A clean chamber needs a beam under the deck that carries the wafer robot. It runs from the frame's front rail to its back rail. Both are 50 mm square stainless tube, at the same height, with inner faces 1,110 mm apart.

Measured from the front rail's inner face, two upright M12 studs stand on the beam's centre line at 373 and 675 mm. The deck hangs between nuts on these and on a third stud elsewhere, with its underside 17 mm above the rails' tops. The studs are 110 mm long and may pass right through the beam.

Allow 60 kg for the loaded deck. Two of three studs are here, so reckon 200 N on each. A 1.5 kg valve stand is screwed on top with M6 at 55.5 and 119.5 mm; only the top can be reached then.

Filtered air passes the beam, so it must not rust or shed paint. One per machine, 40 a year.

Square stainless tube, 50 x 50 x 2 mm, matches the rails, so the beam's ends meet them flush and can be welded all round. It is sawn to 1,110 mm and passivated with the frame, which leaves no paint to flake in the clean air.

The load is small for this section. The far support carries about 189 N, and 189 N x 435 mm = 82 N·m at the second stud. With the stud's holes taken off, the section modulus is about 4,600 mm³, so the stress is 18 MPa.

The M12 holes are tapped through both walls. A 2 mm wall holds little more than one thread of 1.75 mm pitch, so the threads only set the stud's height and a weld must hold it. Two walls 46 mm apart keep it upright.

For the valve stand, two 9 mm holes go through the top wall only. They take M6 rivet nuts, which are set from above.

The part in OpenSCAD (millimetres):

```openscad
// Inner beam, about its middle: the front rail's inner face is at x = -555, and z points up.
// BAY_MIDDLE, DECK_STUDS and STAND_Y are measured from the robot's axis, 45 mm in front of that middle.

$fn = 96;

BAY_TUBE = 50;
BAY_WALL = 2;
BAY_R = 3;
BAY_DEEP = 1110;
BAY_MIDDLE = [-365, 45];
DECK_STUDS = [[-178, -137], [-178, 165]];
STAND_Y = [-480, -365];
STAND_SCREWS = [-32, 32];
RIVET_NUT = 9; // M6, flush
eps = 0.1;

module drill(d, depth, points) {
    for (p = points)
        translate(p) cylinder(d = d, h = depth);
}

module rounded_square(size, r) {
    offset(r = r) square(size - 2 * r, center = true);
}

module bay_tube(length) {
    rotate([90, 0, 90])
        linear_extrude(height = length, center = true)
            difference() {
                rounded_square(BAY_TUBE, BAY_R);
                rounded_square(BAY_TUBE - 2 * BAY_WALL, BAY_R - BAY_WALL);
            }
}

module deck_beam(studs) {
    difference() {
        bay_tube(BAY_DEEP);
        drill(12, BAY_TUBE + 2 * eps,
              [for (s = studs) [s[1] - BAY_MIDDLE[1], 0, -BAY_TUBE / 2 - eps]]);
    }
}

difference() {
    deck_beam(DECK_STUDS);
    drill(RIVET_NUT, BAY_TUBE,
          [for (y = STAND_SCREWS) [(STAND_Y[0] + STAND_Y[1]) / 2 + y - BAY_MIDDLE[1], 0, 0]]);
}
```
